On a robot's wrist a reducer is sunk into the side of the tilting housing. One piece is missing: it lies on the reducer's flange under the fixing screws, and holds the shaft seal that keeps dirt out.

Heights are from the flange's outer face. The flange is 221 mm across, in a 222 mm recess whose rim stands 4.5 mm high; the housing round it is 248 mm across. Twelve M8 screws on a 204 mm circle pass through the flange into the housing. A fixed spigot of 185.96 mm stands 6 mm high, with a 183 x 2 mm O-ring in a groove round it, 3 mm up. Inside it turns a 150 mm hub, and on the hub sits a cover, 176 mm across, whose underside is at 15 mm. The seal is 150 x 175 x 7 mm.

The screwed joint passes 2,900 N m at the peak. Coolant mist and iron dust; 200 a year.

The seal has to run true to the turning hub, so the ring centres itself on the reducer's own spigot. Its 186 mm bore fits over that and closes on the O-ring, so that no coolant creeps in under the ring, and above it the bore narrows to 175 mm for the seal. I turn both in one chucking, from thick C45 tube.

The lower 6 mm are 220 mm across and drop into the housing's recess. Above them a 246 mm collar, 8 mm high, covers the recess's gap. It stays 1.5 mm above the housing's rim, so all the screws' force goes to the reducer's flange. At the peak each screw has to supply 2,900 / 0.102 / 12 = 2.4 kN of friction, and steel spreads the heads' pressure well.

The top lies at 14 mm, 1 mm under the turning cover. The screw heads stand above it, outside the cover's edge by 7.5 mm. Twelve 9 mm holes are drilled in a jig, and the ring is painted. Its bores, its underside and the faces under the screw heads are masked: the large bore has only 0.02 mm of room round the spigot, and paint in the screwed joint would creep and slacken the screws.

CAD program (build123d, mm):

```python
"""Wrist ring. z runs outward from the wrist's centre; the flange's outer face, from which the brief measures, lies at z = 99."""

from math import acos, atan2, cos, hypot, pi, radians, sin, tan
from typing import NamedTuple
from build123d import *

STOCK = 3
BREAK = 0.5
TILT_R = 123
TILT_NEAR = -104
BEND_D = 186
BEND_FLANGE_D = 221
BEND_BACK_Y = -114
BEND_FLANGE_Y = -99
PITCHES = {3: 0.5, 4: 0.7, 5: 0.8, 6: 1, 8: 1.25, 10: 1.5, 12: 1.75, 16: 2, 20: 2.5}
CLEARANCE = {3: 3.4, 4: 4.5, 5: 5.5, 6: 6.6, 8: 9, 10: 11, 12: 13.5, 16: 17.5}
GROOVES = {2: 2.65, 3: 4.15}  # width for an O-ring's cord
X, Y, Z = Vector(1, 0, 0), Vector(0, 1, 0), Vector(0, 0, 1)


class Holes(NamedTuple):
    """Like holes: their mouths, the way in, diameter and depth. kind: drill, ream or tap; sink: a counterbore's diameter and depth; broken: the mouths are chamfered."""
    at: list
    way: Vector
    d: float
    depth: float
    kind: str = "drill"
    through: bool = False
    sink: tuple = None
    broken: bool = False

    @property
    def core(self):
        return {"tap": round(self.d - PITCHES.get(self.d, 0) + 0.01, 1), "ream": self.d - (0.2 if self.d < 13 else 0.5)}.get(self.kind, self.d)

    @property
    def drilled(self):
        """Depth of the drill's full diameter."""
        return self.depth if self.through else self.depth + {"tap": 2.5 * PITCHES.get(self.d, 0), "ream": 1.5}.get(self.kind, 0)

    def back(self, length, sink=None):
        """The clearance holes for these tapped holes, in a piece of that thickness which lies on them."""
        return Holes([p - self.way * length for p in self.at], self.way, CLEARANCE[self.d], length, through=True, sink=sink)


class Ring(NamedTuple):
    """An O-ring, squeezed by 15 to 25 per cent: round a spigot with its middle at z, or in a face at z that looks along face (1 or -1)."""
    bore: float
    cord: float
    z: float
    face: int = 0

    @property
    def groove(self):
        """Inner and outer radius, from and to."""
        r, w = self.bore / 2, GROOVES[self.cord]
        return (r, r + w, self.z - self.face * 0.8 * self.cord, self.z + self.face) if self.face else (r, r + self.cord, self.z - w / 2, self.z + w / 2)


def frame(at, way, across=None):
    """A plane at a point, with its z along way."""
    way = Vector(way)
    return Plane(origin=Vector(at), z_dir=way, x_dir=across or (X if abs(way.X) < 0.9 else Y))


def polar(r, angle):
    return r * cos(radians(angle)), r * sin(radians(angle))


def spaced(count, start=0):
    return [start + 360 * k / count for k in range(count)]


def circle(plane, d, angles):
    return [plane.from_local_coords(polar(d / 2, a)) for a in angles]


def belt(circles, inset=0):
    """The face inside a taut belt that runs anticlockwise round circles (x, y, r); a negative r is a hollow."""
    discs = [(Vector(x, y), r - inset if r else 0) for x, y, r in circles]
    turns = [atan2((b - a).Y, (b - a).X) - acos((ra - rb) / (b - a).length) for (a, ra), (b, rb) in zip(discs, discs[1:] + discs[:1])]
    on = lambda k, t: discs[k][0] + Vector(cos(t), sin(t)) * discs[k][1]
    edges = []
    for k, (_, r) in enumerate(discs):
        sweep = (turns[k] - turns[k - 1]) % (2 * pi) - (2 * pi if r < 0 else 0)
        if r:
            edges.append(Edge.make_three_point_arc(on(k, turns[k - 1]), on(k, turns[k - 1] + sweep / 2), on(k, turns[k])))
        edges.append(Edge.make_line(on(k, turns[k]), on((k + 1) % len(discs), turns[k])))
    return Face(Wire(edges))


def corners(points, radius=0):
    """The circles that round an anticlockwise polygon's corners (x, y) or (x, y, radius)."""
    out = []
    for a, b, c in zip(points[-1:] + points[:-1], points, points[1:] + points[:1]):
        p, r = Vector(*b[:2]), b[2] if len(b) > 2 else radius
        u, v = (Vector(*a[:2]) - p).normalized(), (Vector(*c[:2]) - p).normalized()
        centre = p + (u + v).normalized() * (r / sin(radians(u.get_angle(v)) / 2))
        out.append((centre.X, centre.Y, r if v.cross(u).Z > 0 else -r))
    return out


def outline(points, radius=0):
    return belt(corners(points, radius))


def spun(profile, plane=Plane.XY, mode=Mode.ADD):
    """Revolves corners (radius, height) or (radius, height, fillet) about the plane's z."""
    profile = [p for p, q in zip(profile, profile[1:] + profile[:1]) if hypot(p[0] - q[0], p[1] - q[1]) > 1e-6]
    area = sum(a[0] * b[1] - a[1] * b[0] for a, b in zip(profile, profile[1:] + profile[:1]))
    section = Plane(plane.origin, plane.x_dir, -plane.y_dir) * outline(profile if area > 0 else profile[::-1])
    return revolve(section, Axis(plane.origin, plane.z_dir), mode=mode)


def stepped(steps, z=0, lead=0.5, inside=False):
    """Corners (radius, z) along cylinders (diameter, end), with each outer corner broken by lead."""
    points, way = [], -1 if inside else 1
    for k, (d, end) in enumerate(steps):
        r = d / 2
        before, after = (k == 0 or way * (d - steps[k - 1][0]) > 2.5 * lead), (k == len(steps) - 1 or way * (d - steps[k + 1][0]) > 2.5 * lead)
        points += [(r - way * lead, z), (r, z + lead)] if before and lead else [(r, z)]
        points += [(r, end - lead), (r - way * lead, end)] if after and lead else [(r, end)]
        z = end
    return points


class Round(NamedTuple):
    """A turned shape along z from start: cylinders (diameter, end) outside and inside; a bore of 0 is solid."""
    outside: list
    inside: list = None
    start: float = 0
    lead: float = 0.5

    @property
    def end(self):
        return self.outside[-1][1]

    def profiles(self):
        bore = [(max(r, 0) if r > self.lead else 0, z) for r, z in stepped(self.inside or [(0, self.end)], self.start, self.lead, True)]
        return stepped(self.outside, self.start, self.lead), [p for k, p in enumerate(bore) if p[0] or k in (0, len(bore) - 1) or bore[k - 1][0] or bore[k + 1][0]]


def turned(shape, plane=Plane.XY):
    outer, inner = shape.profiles()
    spun(outer + inner[::-1], plane)


def groove(ring):
    r0, r1, z0, z1 = ring.groove
    spun([(r0, z0), (r1, z0), (r1, z1), (r0, z1)], mode=Mode.SUBTRACT)


def drill(*groups, over=STOCK + 3):
    """Threads are drawn plain, at the major diameter; blind holes end in the drill's point."""
    tools = []
    for h in groups:
        r, core, end = h.d / 2, h.core / 2, h.drilled
        edge, mouth = BREAK * h.broken, h.sink[0] / 2 if h.sink else r
        profile = [(0, -over), (mouth + edge + over, -over), (mouth, edge)] if edge else [(0, -over), (mouth, -over)]
        if h.sink:
            profile += [(mouth, h.sink[1]), (r + edge, h.sink[1])] + [(r, h.sink[1] + edge)] * h.broken
        if h.through:
            profile += [(r, end + 0.5), (0, end + 0.5)]
        else:
            point = end + core / tan(radians(59))
            profile += ([(r, h.depth), (core, h.depth), (core, end)] if r - core > 0.2 else [(r, point - r / tan(radians(59)))]) + [(0, point)]
        tool = Solid.revolve(Plane.XZ * outline(profile[::-1]), 360, Axis.Z)
        tools += [tool.moved(frame(p, h.way).location) for p in h.at]
    add(tools, mode=Mode.SUBTRACT)


def level(z):
    return Plane.XY.offset(z)


RING_CIRCLE, RING_BOLTS = 204, spaced(12, 15)


class Turned(NamedTuple):
    shape: Round
    holes: list = []
    ring: Ring = None


def through(z, d, angles, size, length, sink=None, way=-1):
    """Clearance holes for screws of that size, entering at height z."""
    return Holes(circle(level(z), d, angles), Z * way, CLEARANCE[size], length, through=True, sink=sink)


WRIST_RING = Turned(Round([(BEND_FLANGE_D - 1, 1 - TILT_NEAR), (2 * TILT_R, -BEND_BACK_Y - 1)], [(BEND_D, 1.4 - TILT_NEAR), (175, -BEND_BACK_Y - 1)], -BEND_FLANGE_Y, 0.8),
                    [through(-BEND_BACK_Y - 1, RING_CIRCLE, RING_BOLTS, 8, BEND_FLANGE_Y - BEND_BACK_Y - 1)])  # the 186 bore centres the ring, and with it the seal, on the reducer's spigot
piece = WRIST_RING

with BuildPart() as part:
    turned(piece.shape)
    if piece.ring:
        groove(piece.ring)
    if piece.holes:
        drill(*piece.holes, over=1)

result = part.part
```
